In a hoist motor the magnets drive the shaft through a friction clutch. This drum carries the magnets and houses the clutch.

Positions along the axis from the shaft disc's front face, in mm:

- Shaft disc: 51.92 diameter, 0 to 3.5, with a friction ring 40 × 51.5 × 1 on each side. The rear ring is glued to the drum.
- Pressure ring: −3 to −1; two tabs, 5.6 wide and 60 across, must turn with the drum and slide along it.
- Wave spring: 51.6 outside, −7.6 to −3.
- Setting nut: M54 × 1, 6 thick, nominally −13.6 to −7.6, moving 1.2 outward or 2.4 inward. Two M3 radial screws lock it at −10.6.
- Magnet ring: bore 62, −9 to 9, glued on.
- Shaft behind the disc: 19 diameter.
- Fixed parts at −16 and 7.6.

Slip torque 2.95 N m, 2200 rpm. 40 a year.

The drum has to run true at 2200 rpm while holding magnets outside and a thread inside, so seat, bore, floor and thread are turned in one chucking. The wall at the thread is only 4 mm; 42CrMo4 keeps that thread sound through repeated setting.

Outside it is 61.96, which leaves a thin glue gap in the magnet ring. It is 21 long, from −14 to 7, clear of the fixed parts at both ends. The bore of 52 guides the disc's rim and ends in a 2.5 mm floor that backs the rear friction ring. A 36 hole there passes the shaft.

M54 × 1 runs 9 mm in from the mouth, beyond the nut's deepest setting, and a short 53 mm bore takes its run-out. Two slots, 6 wide, run from the mouth to 0.5 behind the disc's front face, so the tabs drop in with 0.4 play and follow up to 1.5 mm of lining wear, 0.3 more than the 1.2 that the nut keeps for it. Slots that end at the disc's face are 0.2 short of that: past 1 mm the tabs land on the slots' ends, the spring no longer presses the linings, and the clutch lets go under load. The M3 lock holes sit a quarter turn from the slots.

CAD program (OpenSCAD, mm):

```openscad
/*
Clutch drum. Carries the hoist's magnets; its two slots drive the pressure ring, and its mouth takes the setting nut.

Built along z with the mouth at the low end; the shaft disc's front face lies at z = 173.
*/

$fn = 180;
eps = 0.01;

EDGE = 0.5;  // lead-in chamfer of turned pieces
COVER_FLOOR = 151.5;
FLAME_END = COVER_FLOOR + EDGE + 13;
FRONT_BEARING = [FLAME_END + 0.5, FLAME_END + 7.5];
ROTOR_D = 62;
ENCODER_AT = 180;
ROTOR_FACE = FRONT_BEARING[1] + 0.5;
CLUTCH_BORE = 52;
CLUTCH_DISC = [ROTOR_FACE, 176.5];
LINING_T = 1;
PRESSURE_T = 2;
TAB_W = 6;
TAB_SLOT_END = CLUTCH_DISC[0] + 0.5;  // the tabs can follow 1.5 of the linings' wear; the nut keeps 1.2 for it
CLUTCH_DRUM_D = ROTOR_D - 0.04;
CLUTCH_MOUTH = 159;
CLUTCH_BORE_END = CLUTCH_DISC[1] + LINING_T;
CLUTCH_FLOOR_BORE = 36;
WAVE_H = 4.6;
PRESSURE_AT = CLUTCH_DISC[0] - LINING_T - PRESSURE_T;
CLUTCH_THREAD = [54, 1];  // M54 x 1
CLUTCH_THREAD_END = 168;
CLUTCH_NUT_T = 6;  // the nut has 1.2 of travel each way for the linings' scatter, and 1.2 more for their wear
CLUTCH_THREAD_CORE = CLUTCH_THREAD[0] - CLUTCH_THREAD[1];
CLUTCH_CORE_END = CLUTCH_THREAD_END + 1.5 * CLUTCH_THREAD[1];
CLUTCH_NUT_SPAN = [PRESSURE_AT - WAVE_H - CLUTCH_NUT_T, PRESSURE_AT - WAVE_H];
NUT_LOCK_AT = (CLUTCH_NUT_SPAN[0] + CLUTCH_NUT_SPAN[1]) / 2;

// Corners (radius, z) of the turned drum, with its edges broken.
module half_section() {
    skin = CLUTCH_DRUM_D / 2;
    thread = CLUTCH_THREAD[0] / 2;
    core = CLUTCH_THREAD_CORE / 2;
    bore = CLUTCH_BORE / 2;
    floor_bore = CLUTCH_FLOOR_BORE / 2;

    polygon([
        // outside
        [skin - EDGE, CLUTCH_MOUTH],
        [skin, CLUTCH_MOUTH + EDGE],
        [skin, ENCODER_AT - EDGE],
        [skin - EDGE, ENCODER_AT],
        // hole in the floor
        [floor_bore + EDGE, ENCODER_AT],
        [floor_bore, ENCODER_AT - EDGE],
        [floor_bore, CLUTCH_BORE_END + EDGE],
        [floor_bore + EDGE, CLUTCH_BORE_END],
        // bore and thread
        [bore, CLUTCH_BORE_END],
        [bore, CLUTCH_CORE_END],
        [core, CLUTCH_CORE_END],
        [core, CLUTCH_THREAD_END],
        [thread, CLUTCH_THREAD_END],
        [thread, CLUTCH_MOUTH + EDGE],
        [thread + EDGE, CLUTCH_MOUTH],
    ]);
}

module tab_slots() {
    translate([-ROTOR_D, -TAB_W / 2, CLUTCH_MOUTH - eps])
        cube([2 * ROTOR_D, TAB_W, TAB_SLOT_END - CLUTCH_MOUTH + eps]);
}

module nut_lock_holes() {
    translate([0, 0, NUT_LOCK_AT])
        rotate([90, 0, 0])
            cylinder(d = 3, h = 2 * ROTOR_D, center = true);  // M3
}

difference() {
    rotate_extrude() half_section();
    tab_slots();
    nut_lock_holes();
}
```
